- Job: cover the exhaust filter and fan on the roof of an enclosed laboratory machine, and let the air out at the rear, away from the user.
- Datum: the filter's centre on the roof's top face; +y points to the rear.
- Roof: M4 threads at x = ±100, y = ±187.5 mm.
- Under the cover: a fan plate 306 mm square with its top at 84 mm, and a fan whose screw heads reach 120 mm. The fan's 3 mm cable rises from the roof at y = 160 mm.
- Air: 50 m³/h.
- Room: the next housing begins 279 mm to the left; nothing may stand more than 296 mm above the roof.
- Load: only its own weight and wiping.
- 15 to 30 °C; wiped with 70% ethanol.
- Quantity: 150 a year.

A light cover of this size, at 150 a year, suits ABS sheet thermoformed on a single-sided form, then trimmed and drilled.

- **Height:** 159 mm outside leaves 36.5 mm between the fan's screw heads and the top, so the air can turn to the rear.
- **Walls:** nominally 2.5 mm, leaning 3° so that the part leaves its form. Level with the fan plate the inside is still ±173 mm, which leaves 20 mm beside the plate for the cable.
- **Edges:** 12 mm outer radii keep the sheet from thinning sharply at the corners.
- **Vents:** 57 holes of 10 mm in the rear wall give 4480 mm². At 50 m³/h the air passes them at 0.0139/0.00448 = 3.1 m/s.
- **Brim:** 388 mm square, with four 5.5 mm holes for M4 screws. Over 375 mm and 15 K, ABS grows about 0.3 mm more than an aluminium roof; the holes have 0.75 mm of play all round.

CAD program (FreeCAD, mm):

```python
"""Exhaust housing."""

from math import radians, tan

import FreeCAD as App
import Part
from FreeCAD import Vector

UP = Vector(0, 0, 1)
REAR = Vector(0, 1, 0)


def spots(way, xs, ys, zs):
    return [(Vector(x, y, z), way) for x in xs for y in ys for z in zs]


def pair(half, middle=0):
    return [middle - half, middle + half]


TOP = 960
PANE_T = 5
SEAM = 1
HOUSING_R = 12
HOUSING_W, HOUSING_TOP = 352, 1113
HOUSING_DRAFT, BRIM_R = 3, 3
HOUSING_WALL, HOUSING_BRIM, VENT_D, VENT_PITCH = 2.5, 18, 10, 15
ROOF_Z = TOP - PANE_T - SEAM
FILTER_W = 280
BRIM_SCREWS = spots(UP, pair(100), pair(HOUSING_W / 2 + 11.5), [HOUSING_WALL])


def block(xs, ys, zs):
    return Part.makeBox(xs[1] - xs[0], ys[1] - ys[0], zs[1] - zs[0], Vector(xs[0], ys[0], zs[0]))


def holes(places, d, depth):
    """Holes down each place's axis."""
    return [Part.makeCylinder(d / 2, depth, point - way * depth, way) for point, way in places]


def drawn_form(size, radius, brim, wall, inset):
    """The outside of a thermoformed box that stands on its brim, or the face that lies inset under it."""
    side, height = size
    slope = tan(radians(HOUSING_DRAFT))
    rise = height - inset
    foot = (side + height * slope) / 2 - inset
    head = foot - rise * slope

    # makeWedge narrows along y, so it is turned to stand on z
    form = Part.makeWedge(-foot, 0, -foot, -head, -head, foot, rise, foot, head, head)
    form = form.rotated(Vector(0, 0, 0), Vector(1, 0, 0), 90)
    form = form.makeFillet(radius - inset, [e for e in form.Edges if e.CenterOfMass.z > 1])

    reach = pair(side / 2 + brim + 4 * inset)
    brim_z = wall - inset
    form = form.fuse(block(reach, reach, (-8 * inset, brim_z))).removeSplitter()

    # where the walls meet the top of the brim
    bend = [
        e for e in form.Edges
        if abs(e.CenterOfMass.z - brim_z) < 0.001
        and max(abs(e.CenterOfMass.x), abs(e.CenterOfMass.y)) < side / 2 + brim / 2
    ]
    return form.makeFillet(BRIM_R + inset, bend)


def housing_form(inset):
    return drawn_form((HOUSING_W, HOUSING_TOP - ROOF_Z), HOUSING_R, HOUSING_BRIM, HOUSING_WALL, inset)


def housing_vents():
    columns = int(FILTER_W / VENT_PITCH / 2)
    return spots(
        REAR,
        [VENT_PITCH * k for k in range(-columns, columns + 1)],
        [HOUSING_W / 2 + 3],
        [HOUSING_TOP - ROOF_Z - VENT_PITCH * k for k in (2, 3, 4)],
    )


housing = housing_form(0).cut(housing_form(HOUSING_WALL))
housing = housing.cut(holes(BRIM_SCREWS, 5.5, HOUSING_WALL))
housing = housing.cut(holes(housing_vents(), VENT_D, 10))

result = housing.removeSplitter()
Part.show(result)
```
